- Closes a lay-in wire lug and carries its clamping screw. The electrician takes it off, lays the wire in and hooks it back. 300,000 a year.
- Datum: screw axis and the cap's top face when tight (mm).
- Lug, 18 long, with an 11 mm trough. On one side, a ledge from x -10.7 to -8.5 has its underside at z 0, above a groove floor at -5.1.
- On the other side, the wall's face is at x 9. A lip runs from there to 14.2, top at -6, underside at -9.3; from x 12.8 outward it hangs 1.3 lower as a catch.
- Screw: M8 x 1, 16 long, tightened to 5.6 N m. It lifts the cap with about 3.5 kN.
- Two caps may sit side by side at 35 mm pitch.
- Damp outdoor air.

The cap is a beam held down at both ends and lifted in the middle. Over about 20 mm, 3.5 kN gives some 18 N m. Only 10 mm of plate remain beside the screw hole, so 3.5 mm thickness means about 870 MPa. Mild steel would yield. I use C45, hardened and tempered to a yield near 1,000 MPa; the margin is small and needs a test.

The thickness also gives the M8 x 1 thread about three full pitches without a separate nut.

One end is a tongue 11 mm wide that slips under the ledge. The other end folds down as a leg, with a window 18.6 mm wide for the lug's lip. The leg fits between wall and catch, so once the screw lifts it, it can't swing out. Ears bring the leg to 27 mm, which leaves steel on both sides of the window.

It is stamped and folded soft, tapped, then hardened, zinc plated and baked.

The model, in build123d:

```python
"""Lug cap."""

from math import radians, tan
from build123d import *

LUG_L = 18
OUTER_WALL = 9
LIP_UNDER = -9.3
GROOVE_X = -10.7
CAP_T, CAP_R = 3.5, 5.25
CAP_HEEL, CAP_TONGUE_W, CAP_FOOT, CAP_SINK = -7, 11, -13.6, 9
EAR_W, EAR_X, WINDOW_ANGLE, WINDOW_W, WINDOW_R = 27, (0.5, 4), 30, 18.6, 0.5  # the window opens this far round the bend
CAP_LEG = OUTER_WALL + 0.1 + CAP_T
CAP_LINE = [(GROOVE_X + 0.1, -CAP_T / 2), *[(CAP_LEG - CAP_T / 2, z) for z in (-CAP_T / 2, CAP_FOOT)]]
CATCH_X = CAP_LEG + 0.2
CATCH_W = 1.4
LIP_X = CATCH_X + CATCH_W
LUG_SCREW_D = 8


def strip(line, t, r):
    """Section of a strip that is bent along a centre line, with inside radius r."""
    with BuildSketch() as section:
        with BuildLine():
            FilletPolyline(line, radius=r + t / 2)
        trace(line_width=t)
    return section.sketch


def folded(line, t, r, length, plane=Plane.XZ):
    """A bent strip, centred on the plane of its section."""
    with BuildPart() as sheet:
        with BuildSketch(plane):
            add(strip(line, t, r))
        extrude(amount=length / 2, both=True)
    return sheet.part


def near(builder, *points):
    """The corners of a sketch that lie nearest to the points."""
    return [builder.vertices().sort_by_distance((*p, 0))[0] for p in points]


def lug_cap_plan(end):
    half = [(CAP_LINE[0][0], CAP_TONGUE_W / 2), (CAP_HEEL, CAP_TONGUE_W / 2), (CAP_HEEL, LUG_L / 2), (EAR_X[0], LUG_L / 2), (EAR_X[1], EAR_W / 2), (end, EAR_W / 2)]
    with BuildSketch() as plan:
        Polygon(*[(x, -y) for x, y in half], *reversed(half), align=None)
        fillet(near(plan, *[(x, v * y) for x, y in half[:3] for v in (-1, 1)]), 1)
        fillet(near(plan, *[(x, v * y) for x, y in half[3:5] for v in (-1, 1)]), 3)
    return plan.sketch


slant = [(CAP_LEG - CAP_T - CAP_R + (z + CAP_T + CAP_R) * tan(radians(WINDOW_ANGLE)), z) for z in (1, LIP_UNDER)]
with BuildPart() as window:  # the lug's lip passes through it
    with BuildSketch(Plane.XZ):
        Polygon(*slant, (LIP_X, LIP_UNDER), (LIP_X, 1), align=None)
    extrude(amount=WINDOW_W / 2, both=True)
    fillet(window.edges(), WINDOW_R)
with BuildPart() as cap:
    add(folded(CAP_LINE, CAP_T, CAP_R, EAR_W))
    extrude(lug_cap_plan(LIP_X), amount=CAP_FOOT, dir=(0, 0, 1), mode=Mode.INTERSECT)
    add(window.part, mode=Mode.SUBTRACT)
    CounterSinkHole(LUG_SCREW_D / 2, CAP_SINK / 2, counter_sink_angle=90)

result = cap.part
```
